A telescopic column lifts a patient's harness. This is its fixed, innermost stage, upright on a flange. Heights are from the flange's top.

- The next stage is a tube of 60 mm bore that slides over this one. It runs on a plastic bush in its mouth, which needs at least 1.5 mm of wall. The bush is 34 mm long and sweeps from 27 to 386, so its lower end stands at 352 at full height.
- A second guide sits on this stage's top end and runs inside the next tube. Measured over their outer ends, the two guides should span 250 mm or more at full height.
- On top also sits a drive nut. Ring, guide, nut flange and screw heads add 26 mm, of which ring and guide take the first 16. The nut's 38 mm body hangs down inside.
- The moving stage's head comes down to 647.
- Load: 422 N sideways, 1,318 mm above the flange, with the column out.

Smooth running matters; 200 a year.

The bending decides the wall, and the neighbours leave little choice of diameter. In a 60 mm bore, a bush with 1.5 mm of wall and some play leaves 56 mm. The moment at the foot is 422 x 1.318 = 556 N m. A 56 x 2 mm tube has 4,420 mm³, which gives 126 MPa in S235. Its 52 mm bore clears the nut's body.

For length, I go nearly as high as the head allows, since every millimetre adds guide spacing. At 600 mm the fittings reach 626, with 21 mm left under the head. At full height the guides then span about 260 mm.

I specify seamless precision tube. It has no weld seam to catch in the bush, and its diameter is held closely enough for a 0.6 mm running play that includes the coat. The tube is sawn square, welded to its flange and top ring, and powder coated. It has no holes, so the running face is unbroken.

CAD program (build123d, mm):

```python
"""Lower tube."""

from build123d import *

BUSH_SCREW_Z = 11
TUBES, TUBE_LS = ((56, 2), (63, 1.5), (70, 1.5)), (600, 616, 632)
UP = (0, 0, 1)
AFT = (0, -1, 0)
LOW = (Align.CENTER, Align.CENTER, Align.MIN)


def at(point, up=UP, x=None):
    """The place whose z axis points along up."""
    return Plane(origin=point, x_dir=x, z_dir=up).location


def section(size, plane=Plane.XY):
    """The section of a round or a box tube."""
    with BuildSketch(plane) as sketch:
        if len(size) == 2:
            Circle(size[0] / 2)
            Circle(size[0] / 2 - size[1], mode=Mode.SUBTRACT)
        else:
            w, h, wall, r = size
            RectangleRounded(w, h, r)
            RectangleRounded(w - 2 * wall, h - 2 * wall, r - wall, mode=Mode.SUBTRACT)
    return sketch.sketch


def drill(points, way, d, depth):
    with Locations(*[at(p, way) for p in points]):
        Cylinder(d / 2, depth, align=LOW, mode=Mode.SUBTRACT)


stage = 0

with BuildPart() as tube:
    extrude(section(TUBES[stage]), amount=TUBE_LS[stage])
    if stage:
        drill([(0, TUBES[stage][0] / 2, BUSH_SCREW_Z)], AFT, 3, TUBES[stage][0])

result = tube.part
```
